- Keeps fingers from being drawn under the outermost roller of a powered deck, on its outer side. One piece must serve both sides of the vehicle.
- Datum: the roller's axis, and the vehicle's middle for lengths.
- Roller: 50.8 mm across, turning either way.
- Deck sheet: its top lies 38 mm below the axis.
- The sheet's M5 screws stand 19.4 mm outside the axis, at 40, 360 and 650 mm to front and rear. The guard may share them.
- Free length: from 727 mm ahead of the middle to 670 mm behind it.
- Outside, a rising blade passes 71 mm from the axis.
- Load: a hand leaning on it. 400 a year.

The danger is the wedge between tube and deck sheet, so it has to be shut up to the roller's axis. Above that the tube curves away.

An angle of 1.52 mm DC01 does it, laser-cut with one bend. Its upright stands 3 mm off the tube, too little for a finger, and is 40 mm high, which ends 2 mm above the axis. The foot is 20 mm wide and points inward, under the roller, so nothing sticks out toward the blade. It lies on the deck sheet and is held by the sheet's own screws.

The guard is 1,394 mm long, and its middle lies 28 mm ahead of the vehicle's. Turned round for the other side, its holes would miss the screws. I therefore cut both patterns, twelve holes of which six are used on either side. That costs a few seconds of laser time and saves a second part.

CAD program (FreeCAD, mm):

```python
"""Nip guard. Shuts the outer side of an end roller; it has the holes for either side of the deck.
x = 0 is the vehicle's middle, with the roller's axis at x = 555.6; y = 0 is the guard's own middle, with the front at -y; z = 0 is the deck sheet's top."""

import math

import FreeCAD as App
import Part
from FreeCAD import Vector

PANEL_T = 1.52
COVER_R = 2
CLEARANCE = {3: 3.4, 4: 4.5, 5: 5.5, 6: 6.6, 8: 9, 10: 11, 12: 12.5, 16: 17, 22: 22.5}  # holes for screws and panel fittings
CHAIN_PITCH = 12.7
ROLLERS = 8
ROLLER_PITCH = 12.5 * CHAIN_PITCH
ROLLER_D = 50.8
PAN_SCREW_X = 575
PAN_SCREW_Y = (40, 360, 650)
LID_Y = (-725, 669)
LID_PILLAR_H = 40
NIP_GAP = 3
NIP_FOOT = 20
ROLLER_X = [(k - (ROLLERS - 1) / 2) * ROLLER_PITCH for k in range(ROLLERS)]
SIDES = (-1, 1)

x = ROLLER_X[-1] + ROLLER_D / 2 + NIP_GAP + PANEL_T
length = LID_Y[1] - LID_Y[0]
front = -length / 2

# Section of the folded sheet, with both bend arcs about one centre
outer_r = COVER_R + PANEL_T
bend_x = x - outer_r
bend_z = outer_r
c45 = math.cos(math.radians(45))

foot_bottom = Vector(x - NIP_FOOT, front, 0)
outer_start = Vector(bend_x, front, 0)
outer_mid = Vector(bend_x + outer_r * c45, front, bend_z - outer_r * c45)
outer_end = Vector(x, front, bend_z)
top_outer = Vector(x, front, LID_PILLAR_H)
top_inner = Vector(x - PANEL_T, front, LID_PILLAR_H)
inner_start = Vector(x - PANEL_T, front, bend_z)
inner_mid = Vector(bend_x + COVER_R * c45, front, bend_z - COVER_R * c45)
inner_end = Vector(bend_x, front, PANEL_T)
foot_top = Vector(x - NIP_FOOT, front, PANEL_T)

section = Part.Wire([
    Part.LineSegment(foot_bottom, outer_start).toShape(),
    Part.Arc(outer_start, outer_mid, outer_end).toShape(),
    Part.LineSegment(outer_end, top_outer).toShape(),
    Part.LineSegment(top_outer, top_inner).toShape(),
    Part.LineSegment(top_inner, inner_start).toShape(),
    Part.Arc(inner_start, inner_mid, inner_end).toShape(),
    Part.LineSegment(inner_end, foot_top).toShape(),
    Part.LineSegment(foot_top, foot_bottom).toShape(),
])
guard = Part.Face(section).extrude(Vector(0, length, 0))

# The pan's screws lie evenly about the deck's middle, the guard does not; it fits either way round
hole_d = CLEARANCE[5] + 1
holes = []
for half in SIDES:
    for side in SIDES:
        for y in PAN_SCREW_Y:
            hole_y = half * (side * y - sum(LID_Y) / 2)
            holes.append(Part.makeCylinder(hole_d / 2, PANEL_T + 2, Vector(PAN_SCREW_X, hole_y, -1)))

result = guard.cut(holes)
Part.show(result)
```
